A transformer's neutral terminal is held by an insulator beside the end of a steel arm. This part joins the two. Positions are from the arm's axis, seen from the transformer's front.

- The arm is a square tube, 30 × 30 × 4 mm, with an open end to be closed.
- The insulator is 35 mm in diameter, with an M10 thread in its foot. Its axis is parallel to the arm's, 45 mm to the right and 12 mm below. Its foot stands 10 mm beyond the tube's end.
- The bolt comes from the arm's side, and must allow 1.5 mm of misplacement.
- A site cable may pull the terminal rearward with 500 N, 80 mm above the insulator's axis.
- The terminal's bar passes below, its top 52 mm under the arm's axis. Keep 20 mm of air to it.
- Dry room, 40 °C air.
- 300 a year.

A flat plate can close the tube and carry the insulator at once. The 10 mm between tube and insulator sets its thickness, and laser cutting S235 gives the outline without tooling. It is painted once welded to the arm.

The plate measures 84 × 51. It stands at least 6 mm outside the tube on every side, for a weld all round. Past the hole's centre it runs on by 18 mm, so the insulator's 17.5 mm radius is fully supported. Its lower edge is 30 mm under the arm's axis, which leaves 22 mm of air to the bar.

The 13.5 mm hole lets the M10 bolt move 1.75 mm, under a conical washer.

The cable's pull bends the plate beside the tube: 500 N × 30 mm / 850 mm³ = 18 MPa. Acting 80 mm higher up, it also twists the plate with 40 N m, about 27 MPa in shear. Both are low for this steel.

The part in build123d (millimetres):

```python
"""Neutral tab."""

from build123d import *

FLOAT_HOLE = 13.5  # lets a bolt M10 stand 1.75 off its place, under a conical washer
UPPER_Z0 = 1012
UPPER_H = 130
UPPER_TOP = UPPER_Z0 + UPPER_H
LUG_R = 8
NEUTRAL_X = 350
NEUTRAL_STANDOFF_Z = 1145  # just under the terminal's palm
ARM_X = 305
ARM_W = 30
ARM_TAB_T, ARM_LAND, ARM_TAB_EDGE = 10, 6, 18  # its end plate stands so far round the tube, and round the bolt

# Closes the arm's end, whose middle is the origin, and carries the neutral terminal's standoff
hole_x, hole_z, corner = NEUTRAL_X - ARM_X, NEUTRAL_STANDOFF_Z - UPPER_TOP - ARM_W / 2, ARM_W / 2 + ARM_LAND
with BuildPart() as tab:
    with BuildSketch(Plane.XZ):
        with Locations((-corner, corner)):
            RectangleRounded(corner + hole_x + ARM_TAB_EDGE, corner - hole_z + ARM_TAB_EDGE, LUG_R, align=(Align.MIN, Align.MAX))
        with Locations((hole_x, hole_z)):
            Circle(FLOAT_HOLE / 2, mode=Mode.SUBTRACT)
    extrude(amount=-ARM_TAB_T)

result = tab.part
```
